Near the robot, a pool cleaner's cable needs extra lift so that it doesn't sag under the rollers. A foam core provides that lift. We now need its hard casing, made of two pieces that close round the cable, preferably from one mould.

The cable is 10 mm across and runs straight through the middle. The core is a tube, 37 mm outside and 106.5 long, which already grips the cable. The casing must keep the core from being knocked or torn, and must not snag on ladders or on the pool's edge. The two pieces are joined for good and should find their place without a jig. They float in full sun for years. We need 20,000 pieces a year.

Years of sun point to ASA, and the volume to injection moulding. The casing is split along the cable, so each half draws straight out of a simple mould.

Closed, it is 42 mm across and 128 long, with walls of 2 mm. That leaves 0.5 mm round the core. The ends are rounded to a 14 mm radius, so the float slides over an edge without catching. Half of a 10 mm hole in each end lets the cable through.

To need only one mould, each half carries two tabs on one long edge and two matching notches on the other. Turn a second half over and its tabs drop into the first one's notches. The tabs are 20 mm long and 4 deep, with 0.35 mm of play at each end by the seam and 0.18 at their tips. They keep the halves from sliding lengthwise while the seam is welded. Sideways the notches are open, and there the cable lines the halves up in its 10 mm holes; a cable 0.3 mm thinner lets the seam step by 0.3. The weld is ultrasonic. Two flat faces would weld poorly, as the heat would spread over their whole 2 mm width, so the seam face on the tabs' side has an energy director: a sharp ridge 0.4 mm high and 0.8 wide along its middle, from one cable hole to the other. It stops 1 mm short of the holes and of the tabs, which keeps its melt out of them. Each ridge meets the flat face of the other half and melts into it. Water may enter round the cable, since the foam does the floating.

The model, in FreeCAD:

```python
"""Float half."""

import math
import FreeCAD as App
import Part
from FreeCAD import Vector

BOTH = (1, -1)
DRAFT = 1
SHUT_OFF = 3.5
CABLE_D = 10
FLOAT_D = 42
FLOAT_L = 128
FLOAT_WALL = 2
RIDGE_H = 0.4  # the seam's energy director; it is twice as wide as high
X = Vector(1, 0, 0)
Z = Vector(0, 0, 1)


def tan(degrees):
    return math.tan(math.radians(degrees))


def pad(w, h, start, end, spots=((0, 0),), draft=DRAFT):
    """Ribs, lugs and pockets along z, w x h at start and drawing in toward end."""
    depth = abs(end - start)
    d = depth * tan(draft)
    solid = Part.makeWedge(-w / 2, 0, -h / 2, d - h / 2, d - w / 2, w / 2, depth, h / 2, h / 2 - d, w / 2 - d)
    solid.rotate(Vector(0, 0, 0), X, math.copysign(90, end - start))  # the wedge narrows along y
    return [solid.translated(Vector(u, v, start)) for u, v in spots]


def float_body(inset):
    """The upper half of the float's round body, drawn in by inset."""
    x, y, r = FLOAT_L / 2 - inset, FLOAT_D / 2 - inset, 14 - inset
    k = r * (1 - math.sqrt(0.5))
    outline = Part.Wire([
        Part.makeLine(Vector(x, 0, 0), Vector(x, y - r, 0)),
        Part.Arc(Vector(x, y - r, 0), Vector(x - k, y - k, 0), Vector(x - r, y, 0)).toShape(),
        Part.makeLine(Vector(x - r, y, 0), Vector(r - x, y, 0)),
        Part.Arc(Vector(r - x, y, 0), Vector(k - x, y - k, 0), Vector(-x, y - r, 0)).toShape(),
        Part.makeLine(Vector(-x, y - r, 0), Vector(-x, 0, 0)),
        Part.makeLine(Vector(-x, 0, 0), Vector(x, 0, 0)),
    ])
    return Part.Face(outline).revolve(Vector(0, 0, 0), X, 180)


def float_tabs(side, grow, start, end):
    """Cutters for the two notches in one edge, which take the other half's tabs; grow is the play at each end."""
    return pad(20 + 2 * grow, 6, start, end, [(s * 24, side * (FLOAT_D / 2 - 1.5)) for s in BOTH], draft=SHUT_OFF)


def weld_ridge():
    """The energy director along the middle of the seam face on the tabs' side, with its foot sunk 0.2 into the wall."""
    y = (FLOAT_D - FLOAT_WALL) / 2
    r = 14 - FLOAT_WALL / 2
    x = (FLOAT_L - FLOAT_WALL) / 2 - r  # where the corner starts
    centre = Vector(x, y - r, 0)
    tip = Vector(x, y, -RIDGE_H)
    profile = Part.Face(Part.makePolygon([tip, Vector(x, y + RIDGE_H + 0.2, 0.2), Vector(x, y - RIDGE_H - 0.2, 0.2), tip]))

    # the notches' side and the cable holes stay flat
    leg = profile.rotated(centre, Z, -90).extrude(Vector(0, CABLE_D / 2 + 1 - centre.y, 0))
    corner = profile.revolve(centre, Z, -90)
    # gaps at the tabs
    outer = profile.extrude(Vector(24 + 11 - x, 0, 0))
    middle = profile.translated(Vector(24 - 11 - x, 0, 0)).extrude(Vector(-2 * (24 - 11), 0, 0))

    end = leg.fuse([corner, outer])
    return [end, end.mirror(Vector(0, 0, 0), X), middle]


half = float_body(0).cut(float_body(FLOAT_WALL))
tabs = pad(20, FLOAT_WALL - 0.2, 0, -4, [(s * 24, FLOAT_D / 2 - FLOAT_WALL / 2 - 0.1) for s in BOTH])
half = half.fuse(tabs + weld_ridge()).removeSplitter()
cable = Part.makeCylinder(CABLE_D / 2, 2 * FLOAT_L, Vector(-FLOAT_L, 0, 0), X)
half = half.cut(float_tabs(-1, 0.35, 0, 4.2) + [cable]).removeSplitter()

result = half
Part.show(result)
```
